On each side of a tin figure's head sits an ear, which also anchors the hair, a sprung coil of 1 mm wire. The wire ends in a hook that goes into the middle of the ear and pulls with about 2.5 N towards the crown. The datum is the plane that touches the head at the ear's centre. The head is 0.25 mm sheet, curved there to a radius of about 30 mm fore and aft and 75 mm up and down, with two slots, 3.9 mm long and 1 mm wide, 6.7 mm in front of the centre and 6.7 mm behind it. The ear should stand out no more than 6 mm. It is bright metal, handled indoors, and 60,000 are needed a year.

A hollow cone gives the hook room behind the surface and is stiff in thin sheet. I draw it from 0.25 mm DC01, 13.6 mm across at the rim and 4.7 mm high, then nickel it for the bright finish.

The top dips by 0.45 mm to a 3.8 mm hole. The dip keeps the cut edge below the surface, and the hole leaves 2.8 mm beside the wire for turning the hook in.

Trimming leaves two tabs, 3.4 mm wide, on the rim. The head falls away by about 0.3 mm above and below the centre but 0.75 mm at the tabs, so a flat rim stands off 0.45 mm there. The tabs therefore have a 0.48 mm stem before their bend, and fold by 100° to follow the skin inside. They share the 2.5 N pull.

The part in build123d (millimetres):

```python
"""Ear. z = 0 is the rim, 0.3 mm inside the plane that touches the head; z points outward and x runs fore and aft."""

from math import radians, sin, tan
from typing import NamedTuple
from build123d import *

TIN = 0.25  # gauge of the ear's sheet
FOLD_R = 0.2  # inside radius of a folded tin tab


class Tab(NamedTuple):
    """A tab: its stem goes through a slot, and its round-tipped leaf is folded over by the angle."""
    width: float
    stem: float
    leaf: float
    angle: float = 90
    t: float = TIN
    r: float = FOLD_R

    @property
    def length(self):
        return self.stem + radians(self.angle) * (self.r + self.t / 2) + self.leaf

    @property
    def tip_r(self):
        return min(self.width / 2 - 0.1, self.leaf - 0.3)


EAR_R = 6.8
EAR_TOP_R = 4
EAR_HOLE_R = 1.9
EAR_H = 4.7
EAR_DIP = 0.45
EAR_TAB = Tab(3.4, 0.48, 2.2, 100)


def polar(r, angle):
    return Vector(r, 0).rotate(Axis.Z, angle)


def rounded(corners):
    """A flat outline through (x, y, corner radius)."""
    points, rounds = [Vector(c[:2]) for c in corners], []
    for k, corner in enumerate(corners):
        at = points[k]
        a, b = (points[k - 1] - at).normalized(), (points[(k + 1) % len(points)] - at).normalized()
        half = radians(a.get_angle(b)) / 2
        r = corner[2] if len(corner) > 2 else 0
        rounds.append((at + a * (r / tan(half)), at + (a + b).normalized() * (r / sin(half) - r) if r else None, at + b * (r / tan(half))))
    with BuildSketch() as sketch:
        with BuildLine():
            for (_, _, last), (start, middle, end) in zip(rounds[-1:] + rounds, rounds):
                if (start - last).length > 1e-4:
                    Line(last, start)
                if middle is not None:
                    ThreePointArc(start, middle, end)
        make_face()
    return sketch.sketch


def tab_side(size, folded):
    """A tab from the side: it leaves the origin along -y and folds toward +x."""
    t, r = size.t, size.r
    with BuildSketch() as side:
        if folded:
            centre = Vector(r + t / 2, -size.stem)
            inner, outer = ([centre + polar(radius, 180 + size.angle * k / 2) for k in range(3)] for radius in (r, r + t))
            way = polar(size.leaf, size.angle - 90)
            with BuildLine():
                Polyline(inner[0], (t / 2, 0), (-t / 2, 0), outer[0])
                ThreePointArc(*outer)
                Polyline(outer[2], outer[2] + way, inner[2] + way, inner[2])
                ThreePointArc(*inner)
            make_face()
        else:
            Rectangle(t, size.length, align=(Align.CENTER, Align.MAX))
    return side.sketch


def tab_corners(size, folded):
    """What is trimmed off to round that tab's tip."""
    way, middle = polar(1, size.angle - 90 if folded else -90), size.r + size.t / 2
    tip = Vector(middle, -size.stem) + polar(middle, 180 + size.angle) + way * size.leaf if folded else way * size.length
    with BuildPart() as corners:
        with BuildSketch(Plane((tip.X, 0, tip.Y), x_dir=(way.X, 0, way.Y), z_dir=(way.Y, 0, -way.X))):
            with Locations((-size.tip_r, 0)):
                Rectangle(size.tip_r + 1, size.width + 2, align=(Align.MIN, Align.CENTER))
                RectangleRounded(2 * size.tip_r + 0.02, size.width, size.tip_r, mode=Mode.SUBTRACT)
        extrude(amount=size.t / 2 + 0.25, both=True)
    return corners.part


def rim_tab(radius, size, folded):
    """A tab that carries on a round wall of that outside radius, at -x, and folds toward its axis."""
    middle = radius - size.t / 2
    with BuildPart() as curved:
        with BuildSketch(Plane.XZ):
            with Locations((-middle, 0)):
                add(tab_side(size, folded))
        revolve(axis=Axis.Z)
        Box(2 * radius, size.width, 40, align=(Align.MAX, Align.CENTER, Align.CENTER), mode=Mode.INTERSECT)
        with Locations((-middle, 0, 0)):
            add(tab_corners(size, folded), mode=Mode.SUBTRACT)
    return curved.part


def turned(corners):
    """A solid of revolution about z from an outline of (radius, height, corner radius)."""
    with BuildPart() as form:
        with BuildSketch(Plane.XZ):
            add(rounded(corners))
        revolve(axis=Axis.Z)
    return form.part


def ear_form(inset, bottom):
    """A cone with a rounded top that dips to the hole for the hair."""
    return turned([(0, bottom), (EAR_R - inset, bottom), (EAR_R - inset, 0.9 - 0.3 * inset, 2 - inset), (EAR_TOP_R - 0.55 * inset, EAR_H - inset, 1.5 - inset),
                   (2.8 + 0.3 * inset, EAR_H - inset, 1 - inset), (2.1 + 0.3 * inset, EAR_H - EAR_DIP - inset, 0.3 + inset), (0, EAR_H - EAR_DIP - inset)])


folded = True

with BuildPart() as ear:
    add(ear_form(0, 0))
    add(ear_form(TIN, -1), mode=Mode.SUBTRACT)
    Cylinder(EAR_HOLE_R, 3 * EAR_H, mode=Mode.SUBTRACT)
    with Locations([Rot(0, 0, angle) for angle in (0, 180)]):
        add(rim_tab(EAR_R, EAR_TAB, folded))

result = ear.part
```
